This is the face of a crawler's camera platform: it holds six lamps and the camera head. Datum: the head's roll axis, on the front face (across, up).

- Lamp housing behind, same outline: 152 wide, from 87.5 up to 43.5 down. M3 threads at (±33, 83.5), (±71.5, 43.5), (±72, 3), (±50, −39.5); M4 at (±42, 43). Its sealed wire channel passes behind every lamp and is filled to 0.8 bar.
- Lamps: 16.9 diameter, 5 thick, thin lead behind, at (±13.3, 74), (±59, 27), (±59, −19).
- Head neck: 55.94 diameter, passing through. Its 68 mm collar rests on the front and is clocked by a 3 mm pin at (0, 32.5). M4 screws from behind pull a clamp onto it at (±36, 34), (±38.5, −10).

The head weighs 2.7 kg, its centre of mass 70 mm ahead; hitting an obstacle pushes it back with 240 N. Sewage spray and immersion, IP68. 150 a year.

The rear face closes a sealed channel and the front face squares up the head, so both must be flat. I mill the plate 12 mm thick from 6061-T6 and anodise it. The head's 1.9 N·m and the 240 N push are small for that thickness; the lamps' depth sets it. The channel's 0.8 bar lifts the plate with about 300 N, or 30 N for each of the ten screws, which is small too.

Each lamp sits in a 17 mm pocket, 10 deep, on a 2 mm floor with a 4 mm hole for its lead. It is bedded in polyurethane, which seals that hole and holds the lamp against the channel's pressure, at most 18 N. The front is bevelled toward the sides and the top, by up to 6 mm, and the lamps lie in those bevels. At 10 mm depth their lenses still stay at least 0.4 mm below the surface.

The 56 mm bore centres the neck, and a pin hole above it sets the angle. The clamp's four screws pass through plain 4.5 mm holes, so the head comes off from behind. The screws into the lamp housing are counterbored 6.5 mm from the front face; in the bevels their heads still stand up to about 2 mm proud.

CAD program (CadQuery, mm):

```python
"""Front plate."""

import cadquery as cq

SIDES = (1, -1)  # left, right


def both(*points):
    """Each point and its mirror image along the first axis."""
    return [(s * p[0], *p[1:]) for p in points for s in SIDES]


CLEAR = {2: 2.4, 2.5: 2.9, 3: 3.4, 4: 4.5, 5: 5.5, 6: 6.6, 8: 9}
HEAD = {2: 3.8, 2.5: 4.5, 3: 5.5, 4: 7, 5: 8.5, 6: 10, 8: 13}
TIGHT = 0.02
LAMP_PLATE_T = 12
PLATE_EDGE = [(36, 87.5, 4), (45, 81.5, 8), (50, 72, 12), (61.5, 63.5, 5), (62, 49.5, 5.5), (76, 47.5, 4), (76, -26.5, 4), (66, -36.5, 8), (56, -43.5, 6), (43, -43.5, 2), (43, -24, 5.5)]
PLATE_FLAT, PLATE_BEVEL = (49, 67), 6
LAMP_D, LAMPS = 17, both((13.3, 74), (59, 27), (59, -19))
PLATE_SCREWS, PLATE_SCREW_SEAT, PLATE_BOLTS = both((33, 83.5), (71.5, 43.5), (72, 3), (50, -39.5)), 6.5, both((42, 43))
FLANGE_SCREWS = both((36, 34), (38.5, -10))
NECK_D = 56
NECK_PIN_R = 32.5


def symmetric(*half):
    """The points of a right half and its mirror image."""
    return [p[:2] for p in half] + [(-p[0], p[1]) for p in reversed(half)]


def plate_blank():
    """The flat plate with its corners rounded."""
    corners = [*PLATE_EDGE, (28, -24, 5.5), (16, -36, 20)]
    blank = cq.Workplane("XZ").polyline(symmetric(*corners)).close().extrude(-LAMP_PLATE_T)
    for x, z, r in corners:
        blank = (
            blank.edges("|Y")
            .filter(lambda e: abs(abs(e.Center().x) - x) < 0.01 and abs(e.Center().z - z) < 0.01)
            .fillet(r)
        )
    return blank


def plate_bevels():
    """The front plate's crown seen from above and from the side."""
    edge, top = PLATE_EDGE[5][0], PLATE_EDGE[0][1]
    above = (
        cq.Workplane("XY", origin=(0, 0, -60))
        .polyline(symmetric((PLATE_FLAT[0], 0), (edge, PLATE_BEVEL), (edge, LAMP_PLATE_T)))
        .close()
        .extrude(160)
    )
    beside = (
        cq.Workplane("YZ")
        .polyline([(0, -50), (0, PLATE_FLAT[1]), (PLATE_BEVEL, top), (LAMP_PLATE_T, top), (LAMP_PLATE_T, -50)])
        .close()
        .extrude(80, both=True)
    )
    return above, beside


above, beside = plate_bevels()
plate = plate_blank().intersect(above).intersect(beside)
plate = (
    plate.pushPoints([(0, 0)]).cskHole(NECK_D, NECK_D + 2 * 0.5, 90)
    .pushPoints(LAMPS).cboreHole(4, LAMP_D, 10)
    .pushPoints(PLATE_SCREWS).cboreHole(CLEAR[3], HEAD[3] + 0.5, PLATE_SCREW_SEAT)
    .pushPoints(PLATE_BOLTS).cboreHole(CLEAR[4], HEAD[4] + 0.5, PLATE_SCREW_SEAT)
    .pushPoints(FLANGE_SCREWS).hole(CLEAR[4])
    .pushPoints([(0, NECK_PIN_R)]).hole(3 - TIGHT, 5.7)  # the pin that clocks the neck
)

result = plate
```
